Design the insulating base that carries both fixed poles of a 250 A, 380 V contactor, insulated for 660 V, on its earthed steel frame.

Datum: the lower frame bolt, on the frame's front face. x runs up the panel, y across, z outward.

- Frame: M8 threads at x 0 and 36, y 0. It is 130 mm wide below x −13 and 60 mm above.
- Two arc horns at y ±70: 25 mm bars, undersides at z 68, M6 bolts from behind at x −14 and 69.
- Two line terminals, 18 × 5 mm: front faces at z 72, M6 bolts from the front at x 20, y −104 and 36. They drop to the panel at y −87.5 and 52.5.
- Two load terminals, 20 × 5 mm: against z 45 from behind, at y ±105, M6 bolts at x −14.

Each contact presses with 59 N, mostly toward the panel, a million times. Keep 8 mm clearance to the frame. Width limit 275 mm. Warm, dusty air; 1,000 a year.

Six live bars must be held apart and off an earthed frame, so the base is one insulator with many ribs and pockets. I compression-mould it in bakelite; at 1,000 a year a mould is cheaper than machining these from laminate.

A 12 mm deck with 7 mm skirts carries the bars. It is cored from behind, because thick bakelite cures slowly. A 58 mm wide pedestal reaches down to the frame. A well in it leaves a 12 mm floor for the M8 bolts, so they are short and their earthed heads lie deep below the live horns.

The poles sit at ±70 mm, outside the pedestal. A cross wall, 130 mm long at its root, therefore stands on the wide part of the frame and steadies the base when one contact touches first.

The horns' feet lie in pockets 4 mm deep, and a rib runs along each load terminal, so one bolt can't let a bar turn. The line bolts go in from the front and get cored holes for threaded inserts. Faces along the mould's opening have 0.5 to 1° of draft.

CAD program (build123d, mm):

```python
"""Base. The brief's datum lies at x 297, y 0, z 107 here; the axes run the same way, and "below" means toward the panel."""

from math import radians, tan
from build123d import *

DOWN = (Align.CENTER, Align.CENTER, Align.MAX)
DRAFT = 1
CLEAR = {3: 3.4, 5: 5.5, 6: 6.6, 8: 9, 10: 11, 16: 17.5}  # ISO 273 clearance holes
INSERT = {"Strap insert": (5, 8, 1, 10), "Line insert": (6, 10, 1.5, 14), "Contact insert": (8, 10, 1, 6)}  # thread, outer thread, its pitch, length
INSERT_BITE = 0.8  # in bakelite they cut their own thread
PANEL_Z = 97
PLATE = 10
YOKE_W = 130
POLE_Y, BAR_W = 70, 25
BLOWOUT = (345, 221)
HORN_T = 6
HORN_X = 44
HORN_FOOT_Z = -46
HORN_FEET = (-73, 13)
HORN_BOLTS = (-62, 21)
TURN_R = 28
BASE_X, BASE_Y, BASE_Z, DECK_T, SKIRT_T = (265, 380), 88, (152, 179), 12, 7
BLOCK_X, BLOCK_Y, FENCE_X, FENCE_Y, FENCE_Z, WALL_T = 333, 115, 301, 102, 140, 9
PEDESTAL_X, PEDESTAL_W, PEDESTAL_FLOOR, BASE_BOLTS, BOSS_D = 361, 58, 12, (297, 333), 18
FOOT_TOP = PANEL_Z + PLATE
TERMINAL_W = 20
TERMINAL_T = 5
LINE_W = 18
LINE_X, LINE_Y, LINE_BOLT_Y, LINE_END = BLOWOUT[0] - TURN_R, -15, -34, -42.5
LOAD_Y = 105
LOAD_END = 295
LOAD_BOLT = 283
LOAD_FLOOR = 10.5  # under the load terminal's bolt
LOAD_RIB_Z = 143  # a rib along the load terminal keeps it from turning


def outline(corners):
    """A face through corners (x, y) or (x, y, radius)."""
    clockwise = sum((b[0] - a[0]) * (b[1] + a[1]) for a, b in zip(corners, [*corners[1:], corners[0]])) > 0
    with BuildSketch() as face:
        Polygon(*[c[:2] for c in corners[::-1 if clockwise else 1]], align=None)
        for x, y, radius in [c for c in corners if len(c) > 2 and c[2]]:
            fillet(face.vertices().sort_by_distance((x, y, 0))[0], radius)
    return face.sketch


def span(xs, ys, radius=0):
    """A rectangle between two x and two y."""
    return outline([(x, y, radius) for x, y in ((xs[0], ys[0]), (xs[1], ys[0]), (xs[1], ys[1]), (xs[0], ys[1]))])


def about(width, middle=0):
    return (middle - width / 2, middle + width / 2)


def pilot(insert):
    """The cored hole for a self-tapping insert."""
    _, outside, _, length = INSERT[insert]
    radius, depth = (outside - INSERT_BITE) / 2, length + 3
    slope = depth / 2 * tan(radians(DRAFT / 2))
    with BuildPart() as core:
        Cone(radius - slope, radius + slope, depth, align=DOWN)
    return core.part


LEAD_Z = BASE_Z[1] - BLOWOUT[1]
HORN_HOLES = [(BLOWOUT[0] + x, y) for y in about(2 * POLE_Y) for x in HORN_BOLTS]
LOAD_HOLES = [(LOAD_BOLT, y) for y in about(2 * LOAD_Y)]
LINE_HOLES = [(LINE_X, y + LINE_BOLT_Y) for y in about(2 * POLE_Y)]
LINE_INSERTS = [Pos(x, y, BASE_Z[1] - TERMINAL_T) for x, y in LINE_HOLES]


def base_body():
    """The base as the lower half of its mould forms it."""
    left, right = BASE_X
    bottom, top = BASE_Z
    deck, under_deck = Plane.XY.offset(top), Plane.XY.offset(top - DECK_T)
    with BuildPart() as body:
        with BuildSketch(deck):
            add(span(BASE_X, about(2 * BASE_Y), 3))
            add(span((left, BLOCK_X), about(2 * BLOCK_Y), 3))
        extrude(amount=bottom - top, taper=DRAFT)
        with BuildSketch(Plane.XY.offset(bottom)):  # cored out from below
            add(span((left + SKIRT_T, right - SKIRT_T), about(2 * (BASE_Y - SKIRT_T)), 3))
            add(span((left + SKIRT_T, FENCE_X), about(2 * LOAD_Y - TERMINAL_W - 2), 3))
            add(span((LOAD_END - 1, FENCE_X + 2), about(2 * FENCE_Y), 3))
            add(span((FENCE_X + SKIRT_T, BLOCK_X - SKIRT_T), (BASE_Y, BLOCK_Y - SKIRT_T), 3))
        extrude(amount=top - DECK_T - bottom, taper=DRAFT, mode=Mode.SUBTRACT)
        with BuildSketch(under_deck), Locations(*HORN_HOLES, LINE_HOLES[1]):
            Circle(BOSS_D / 2)
        extrude(amount=bottom - top + DECK_T, taper=DRAFT)
        with BuildSketch(under_deck):
            add(span((left + 1, PEDESTAL_X), about(PEDESTAL_W), 3))
            add(span((left + 1, left + 1 + WALL_T), about(YOKE_W), 3))
        extrude(amount=FOOT_TOP - top + DECK_T, taper=DRAFT)
        with BuildSketch(Plane.XY.offset(bottom)):  # fences between the terminals
            for way in (-1, 1):
                add(span(about(SKIRT_T, FENCE_X), (way * (FENCE_Y + 1), way * (BLOCK_Y - 1)), 1))
        extrude(amount=FENCE_Z - bottom, taper=DRAFT)
        with BuildSketch(under_deck):
            for way in (-1, 1):
                add(span((left + 1, LOAD_END - 2), (way * BASE_Y, way * (LOAD_Y - TERMINAL_W / 2)), 1))
        extrude(amount=LOAD_RIB_Z - top + DECK_T, taper=DRAFT)
    return body.part


top = BASE_Z[1]
deck = Plane.XY.offset(top)
with BuildPart() as base:
    add(base_body())
    with BuildSketch(deck):  # the well for its own bolts
        add(span((BASE_X[0] + DECK_T, PEDESTAL_X - WALL_T), about(PEDESTAL_W - 2 * WALL_T), 5))
    extrude(amount=FOOT_TOP + PEDESTAL_FLOOR - top, taper=DRAFT, mode=Mode.SUBTRACT)
    with BuildSketch(deck):  # seats of the horns' feet
        for y in about(2 * POLE_Y):
            add(span((BLOWOUT[0] + HORN_FEET[0] - 1, BLOWOUT[0] - HORN_X + HORN_T), about(BAR_W + 1, y)))
            add(span((BLOWOUT[0] + HORN_FEET[1] - 1, BASE_X[1] + 5), about(BAR_W + 1, y)))
    extrude(amount=HORN_FOOT_Z - LEAD_Z, taper=DRAFT, mode=Mode.SUBTRACT)
    for depth, end in ((TERMINAL_T, LINE_END - 0.5), (TERMINAL_T + 3, LINE_Y - 2 * TERMINAL_T), (top - BASE_Z[0], LINE_Y - TERMINAL_T - 1)):
        with BuildSketch(deck):  # beds and slots of the line terminals
            for y in about(2 * POLE_Y):
                add(span(about(LINE_W + 2, LINE_X), (y + end, y + LINE_Y + 1)))
        extrude(amount=-depth, taper=DRAFT, mode=Mode.SUBTRACT)
    with Locations(*LINE_INSERTS):
        add(pilot("Line insert"), mode=Mode.SUBTRACT)
    with BuildSketch(deck), Locations(*LOAD_HOLES):
        Circle(BOSS_D / 2 - 1)
    extrude(amount=BASE_Z[0] + LOAD_FLOOR - top, taper=DRAFT, mode=Mode.SUBTRACT)
    for floor, thread, places in ((BASE_Z[0], 6, HORN_HOLES + LOAD_HOLES), (FOOT_TOP, 8, [(x, 0) for x in BASE_BOLTS])):
        with BuildSketch(Plane.XY.offset(floor)), Locations(*places):
            Circle(CLEAR[thread] / 2)
        extrude(amount=top - floor, taper=-DRAFT / 2, mode=Mode.SUBTRACT)

result = base.part
```
